This is the toothed half of a pair of thinning scissors, with its finger ring. Datum: pivot axis and shear plane; x runs toward the rings, z away from the other half; mm.

- Cut a fifth to a third of a 50 mm wide lock.
- The other half's closed edge runs through (-9, 0.4), (-35, 0.1), (-74, 1.5). It reaches the heel teeth 30 degrees open.
- Key to a 3.15 square on the pivot screw, which ends at z = 2.2.
- Seat a click plate at z = 1.6: hub 4.7 across, rim 7.3, with arms that dip 0.2. A 7.1 nut lies on it.
- Take a 17 mm finger near (73.5, 9).
- Take an M2.5 finger rest, stud 3.5 long, at (87.7, 11), pointing 5 degrees up from x.
- Meet a bumper at (74.1, -4.4) when shut.
- Bear 60 N at the ring with hair caught at the tips.
- The shop can't slot hardened steel.
- 5,000 a year; wet hair, disinfectant.

The share is set by the tooth tips. Thirty teeth at 2.07 mm pitch each carry a 90 degree V, 0.56 mm wide: 0.56 / 2.07 = 27%. The V's 45 degree flanks hold the hair against an edge that arrives at 30 degrees. The slots are 1.3 mm wide with round roots, and bowed so that the heel teeth lean toward the pivot, into the edge's push.

The half is forged in 420 stainless. Slots, grooves and recess are milled and the square is broached while it is soft. Then it is hardened to 55 HRC, ground and blackened.

Round a 5 mm land for the hub, a moat 0.3 mm deep gives the arms room to dip. The inner face is hollow, so that the blades don't rub all over.

Hair caught at the tips loads the spine beside the first slot most: 61 N x 60 mm / 8 mm³ = 460 MPa, which the hardened steel carries. The ring opening is 21.3 x 19.7 mm.

CAD program (CadQuery, mm):

```python
"""Comb half."""

import math
import cadquery as cq

THICK, THINNING = 3.5, 0.015  # of a half at the pivot, and less by so much a mm toward the rings
ROLL_ANGLE = 81  # a side follows an ellipse so far to each face
RIDE_L, RIDE_ANGLE, RIDE_RUNOUT = 22.5, 25, 4  # the inner face ends across the shank, in this radius
NUT_RECESS_D = 7.5
NUT_FLOOR = 1.6
EDGE_ANGLE = 45
BLADE_HEEL, BLADE_TIP, HEEL_RUNOUT = -12, -73, 3  # the convex face runs out into the pivot plate
COMB_OUTLINE = [
    [(-72.3, -3.6, 0.6), (-50, -5.5, 0.6), (-30, -6.5, 0.6), (-12, -6.8, 0.5), (-5, -6.6, 0.4), (3, -6.1, 0.4)],
    [(11.3, -6.2, 0.4), (16, -3, 0.4), (20.7, 0.3, 0.5), (24, 2.4, 1.1), (28, 3.7, 1.9), (33, 4.4, 1.6), (38, 4.8, 2.1),
     (41.5, 4.7, 2.3), (44, 4.6, 2.2), (48, 5.6, 1.6), (54, 6.6, 1.4), (58, 5.2, 1.7), (63.3, 0.5, 1.6), (68, -2.8, 1.6),
     (73.5, -4.4, 1.8), (78.8, -2.4, 1.5), (84.6, 2.7, 1.4), (87, 9.5, 1.4), (84.2, 16.4, 1.3), (78.4, 20.5, 1.3),
     (71.5, 21.4, 1.3), (66.4, 19.8, 1.4), (61.8, 16.2, 1.5), (57, 11.4, 1.7), (51, 9.2, 1.3), (46.4, 9.2, 1.7),
     (43, 9.8, 2.2), (40.9, 10.1, 2.3), (38.8, 9.5, 2.2), (35, 8.2, 1.7), (31.5, 7.8, 1.6), (27, 8.1, 1.9),
     (22, 8.4, 0.9), (16, 7.7, 0.4), (10, 6.7, 0.4), (3, 6.3, 0.4), (-6, 7.3, 0.4), (-12, 7.1, 0.4), (-40, 6.2, 0.4)],
    [(-71.5, 4.4, 0.4), (-73.1, -0.5, 0.5)]]
FINGER_EYE = [[(62.8, 9, 1), (64.1, 14.2, 1), (67.9, 18, 1), (72.5, 18.9, 1), (78.4, 17.4, 1), (82.6, 13.5, 1),
               (84.1, 8.8, 1), (82.5, 3.7, 1), (78.4, 0.2, 1.1), (73.5, -0.8, 1.3), (68, 0.3, 1.1), (64.2, 3.7, 1)]]
COMB_FACE = (25, (-5.3, 3.8), (-2.5, 1.5))  # radius of the convex face; (y, height) of its crown at heel and tip
COMB_HOLLOW = (100, 0, 11.4, [(-70, 0.05), (-30, 0.13), (10, 0.25)])
TIP_LINE = [(-9.9, 6.6), (-40, 5.5), (-74, 3.5)]  # the arc of the tooth tips
TEETH, PITCH, SLOT_W = 30, 2.07, 1.3
FIRST_SLOT, ROOT_Y, ROOT_R = -10.7, -2.4, 1100  # the centres of the slot roots lie on an arc
SLOT_R, SLOT_APEX, SLOT_L = 22, 1.8, 10.5  # a slot is bowed, and stands upright this far from its root
TIP_LEAN = 7.5  # the slots lean toward the pivot, from 0 degrees at the first to this at the last
CORNER, CORNER_R = (-8, 6.3), 1  # the corner of the pivot plate beside the first slot
GROOVE = 0.28  # depth of the 90 degree V in a tooth tip
SQUARE_HOLE = 3.2
LAND_D, MOAT_DEPTH = 5, 0.3
STUD_D = 2.5
SEAT_D = 6  # spot face on the boss
BOSS_D, BOSS_L = 4.2, 2  # on the ring, under the finger rest
REST_SEAT = (87.7, 11)
REST_ANGLE = 5
REST_PLANE = cq.Plane(
    origin=(*REST_SEAT, 0),
    xDir=(0, 0, 1),
    normal=(math.cos(math.radians(REST_ANGLE)), math.sin(math.radians(REST_ANGLE)), 0),
)
SLOTS = [cq.Location((FIRST_SLOT - PITCH * i, ROOT_Y + (PITCH * i) ** 2 / (2 * ROOT_R), 0),
                     (0, 0, 1), -TIP_LEAN * i / (TEETH - 1))
         for i in range(TEETH)]
BOW_X = math.sqrt(SLOT_R ** 2 - SLOT_APEX ** 2)  # from the root of a slot to the centre of its bow
UP = cq.Vector(0, 0, 1)

tip_arc = cq.Edge.makeThreePointArc(*[cq.Vector(x, y, 0) for x, y in TIP_LINE])


def bow(y):
    """A point on the middle of a slot, from its root."""
    return BOW_X - math.sqrt(SLOT_R ** 2 - (y - SLOT_APEX) ** 2), y


def tooth_tips():
    """Where the middles of the teeth, bowed like the slots, meet the arc of the tips."""
    centre, radius = tip_arc.arcCenter(), tip_arc.radius()
    points = []
    for slot in SLOTS:
        bow_centre = cq.Vector(*(slot * cq.Location((BOW_X - PITCH / 2, SLOT_APEX, 0))).toTuple()[0])
        span = bow_centre - centre
        along = (radius ** 2 - SLOT_R ** 2 + span.Length ** 2) / (2 * span.Length)
        aside = math.sqrt(radius ** 2 - along ** 2)
        direction = span.normalized()
        points.append(centre + direction * along + UP.cross(direction) * aside)
    return points


def rolled_in(outline, share):
    """The curves of an outline, each point moved to the left by a share of its roll."""
    rows = [row for curve in outline for row in curve]
    points = [cq.Vector(x, y, 0) for x, y, _ in rows]
    left = [UP.cross((b - a).normalized()) for a, b in zip(points, points[1:] + points[:1])]
    moved = [p + (m + n) * (row[2] * share / (1 + m.dot(n)))
             for p, row, m, n in zip(points, rows, left[-1:] + left, left)]
    starts = [rows.index(curve[0]) for curve in outline] + [len(rows)]
    return [(moved + moved[:1])[a:b + 1] for a, b in zip(starts, starts[1:])]


def oval_body(outline, over=1):
    """An outline made thick, its sides rolling in toward both faces; with over, it stands out beyond them."""
    last = math.radians(ROLL_ANGLE)
    wires = []
    for turn in (last * k / 3 for k in range(-3, 4)):
        level = over * math.sin(turn) / math.sin(last)
        section = cq.Workplane(cq.Plane(
            origin=(0, 0, THICK * level), xDir=(1, 0, -THINNING * level), normal=(THINNING * level, 0, 1)))
        for curve in rolled_in(outline, (1 - math.cos(turn)) / (1 - math.cos(last))):
            if len(outline) == 1:
                section = section.spline(curve[:-1], periodic=True)
            else:
                section = section.spline(curve)
        wires.append(section.wire().val())
    return cq.Workplane(obj=cq.Solid.makeLoft(wires))


def blade_plane(sizes):
    """Its x axis is that of a blade's convex face, from heel to tip; its y axis points away from the blade."""
    radius, *ends = sizes
    heel, tip = (cq.Vector(x, y, z) for x, (y, z) in zip((BLADE_HEEL, BLADE_TIP), ends))
    plane = cq.Plane(heel, tip - heel, (tip - heel).cross(cq.Vector(0, 0, -1)))
    return cq.Plane(heel + plane.yDir * radius, plane.xDir, plane.zDir)


def over_blade(sizes):
    """The room over a blade's convex face."""
    profile = (
        cq.Sketch()
        .push([(40 - HEEL_RUNOUT, sizes[0] + 5)])
        .rect(80, 10)
        .reset()
        .vertices()
        .fillet(HEEL_RUNOUT)
    )
    return cq.Workplane(blade_plane(sizes)).placeSketch(profile).revolve(360, (0, 0, 0), (1, 0, 0))


def in_hollow(radius, y, width, depths):
    """The room that the wheel sweeps in an inner face."""
    path = [(x, radius + depth) for x, depth in depths]
    return (
        cq.Workplane(cq.Plane(origin=(0, y, -radius), xDir=(1, 0, 0), normal=(0, 1, 0)))
        .moveTo(path[0][0], 0)
        .lineTo(*path[0])
        .spline(path[1:], includeCurrent=True)
        .lineTo(path[-1][0], 0)
        .close()
        .revolve(360, (0, 0, 0), (1, 0, 0))
        .intersect(cq.Workplane(origin=(0, y, 0)).box(160, width, 2))
    )


def under_ride():
    """The room under the inner face of a half, which runs out into the shank."""
    return (
        cq.Workplane()
        .box(120, 90, 10)
        .edges("|Y")
        .fillet(RIDE_RUNOUT)
        .translate((RIDE_L + RIDE_RUNOUT - 60, 0, -5))
        .rotate((0, 0, 0), (0, 0, 1), RIDE_ANGLE)
    )


def over_bevel(line):
    """The room over the bevel of a cutting edge."""
    rise = math.tan(math.radians(EDGE_ANGLE))
    along = line.tangentAt(0)
    return (
        cq.Workplane(cq.Plane(line.startPoint(), UP.cross(along), along))
        .polyline([(-2, -2 * rise), (4, 4 * rise), (-2, 4 * rise)])
        .close()
        .sweep(line)
    )


comb = (
    oval_body(COMB_OUTLINE)
    .cut(oval_body(FINGER_EYE, 1.01))
    .cut(under_ride())
    .cut(over_blade(COMB_FACE))
    .cut(over_bevel(tip_arc))
    .cut(in_hollow(*COMB_HOLLOW))
)

# Recess at the pivot
comb = comb.cut(cq.Workplane(origin=(0, 0, NUT_FLOOR)).circle(NUT_RECESS_D / 2).extrude(THICK))

# Boss on the ring
comb = (
    comb
    .cut(cq.Workplane(REST_PLANE).circle(SEAT_D / 2).extrude(BOSS_L))
    .union(cq.Workplane(REST_PLANE).circle(BOSS_D / 2).extrude(-BOSS_L))
    .cut(cq.Workplane(REST_PLANE).circle(STUD_D / 2).extrude(-6))
)

moat = (
    cq.Workplane(origin=(0, 0, NUT_FLOOR))
    .circle(NUT_RECESS_D / 2)
    .circle(LAND_D / 2)
    .extrude(-MOAT_DEPTH)
)
corner = (
    cq.Workplane(origin=(*CORNER, 0))
    .moveTo(0, CORNER_R)
    .lineTo(0, 1.5)
    .lineTo(-1.5, 1.5)
    .lineTo(-1.5, 0)
    .lineTo(-CORNER_R, 0)
    .threePointArc((-CORNER_R * math.sqrt(0.5), CORNER_R * math.sqrt(0.5)), (0, CORNER_R))
    .close()
    .extrude(THICK + 1, both=True)
)
slot = (
    cq.Workplane()
    .moveTo(*bow(0))
    .threePointArc(bow(SLOT_APEX), bow(SLOT_L))
    .offset2D(SLOT_W / 2)
    .extrude(THICK + 1, both=True)
)
groove = (
    cq.Workplane()
    .polyline([(0, -GROOVE), (2 * GROOVE, GROOVE), (-2 * GROOVE, GROOVE)])
    .close()
    .extrude(THICK + 1, both=True)
)
square_hole = cq.Workplane().rect(SQUARE_HOLE, SQUARE_HOLE).extrude(THICK + 1, both=True)

result = (
    comb
    .cut(moat)
    .cut(corner)
    .cut(cq.Workplane().pushPoints(SLOTS).eachpoint(lambda loc: slot.val().moved(loc)))
    .cut(cq.Workplane().pushPoints(tooth_tips()).eachpoint(lambda loc: groove.val().moved(loc)))
    .cut(square_hole)
)
```
